You are designing the threaded stud by which a child's prosthetic hand screws onto its forearm. The thread is M12 x 1.5, as on other such hands.

Datum is the wrist face of the hand's plastic base. The base is moulded round your root, in a hub of 18 mm diameter and 13.5 mm depth, closed at the bottom. On the other side a brass nut in the forearm starts at 5.9 mm and ends at 19.9. The hand is turned by a quarter turn each way in daily use, against about 0.9 N m of friction.

An adult may lead the child by the hand, with a 100 N pull. A child may also press 30 N on the palm, 39 mm behind the datum. Neither may loosen you in the plastic. Keep the hand light, and allow for sweat. 800 a year.

The loads are small for an M12, so weight decides the material: 6061 aluminium, anodised against sweat.

The thread reaches 20 mm out, so it reaches the far end of the nut. Before it comes a 1.5 mm plain collar at the base's face, where the mould can shut on a smooth cylinder, and a 3 mm relief of 9.7 diameter where the thread runs out. That relief is the weakest place. 30 N at 43 mm bends it with 1.3 N m, or about 14 MPa.

The root goes 11 mm into the hub and leaves 2.5 mm of plastic behind it. A groove 3 mm wide leaves a 4 mm head at the end, and plastic flows in behind that head. The 100 N pull then bears on 39 mm², at 2.6 MPa. The root is knurled, so that 0.9 N m can't turn it.

Everything is cut from bar in one chucking, with a chamfer of 1.1 mm to start the nut.

CAD program (CadQuery, mm):

```python
"""Hand stud. Along Z, with the base's wrist face at z = 0."""

import cadquery as cq

STUD_D = 12
STUD_OUT = 20
STUD_ROOT_L = 11
STUD_HEAD_T = 4
STUD_COLLAR, STUD_RELIEF_D, STUD_RELIEF_W, STUD_CHAMFER = 1.5, 9.7, 3, 1.1

# its root is knurled, and drawn plain
stud = (
    cq.Workplane("XY", origin=(0, 0, -STUD_ROOT_L))
    .circle(STUD_D / 2)
    .extrude(STUD_ROOT_L + STUD_OUT)
    .faces(">Z")
    .chamfer(STUD_CHAMFER)
)
for z in (STUD_COLLAR, STUD_HEAD_T - STUD_ROOT_L):
    relief = (
        cq.Workplane("XY", origin=(0, 0, z))
        .circle(STUD_D)
        .circle(STUD_RELIEF_D / 2)
        .extrude(STUD_RELIEF_W)
    )
    stud = stud.cut(relief)

result = stud
```
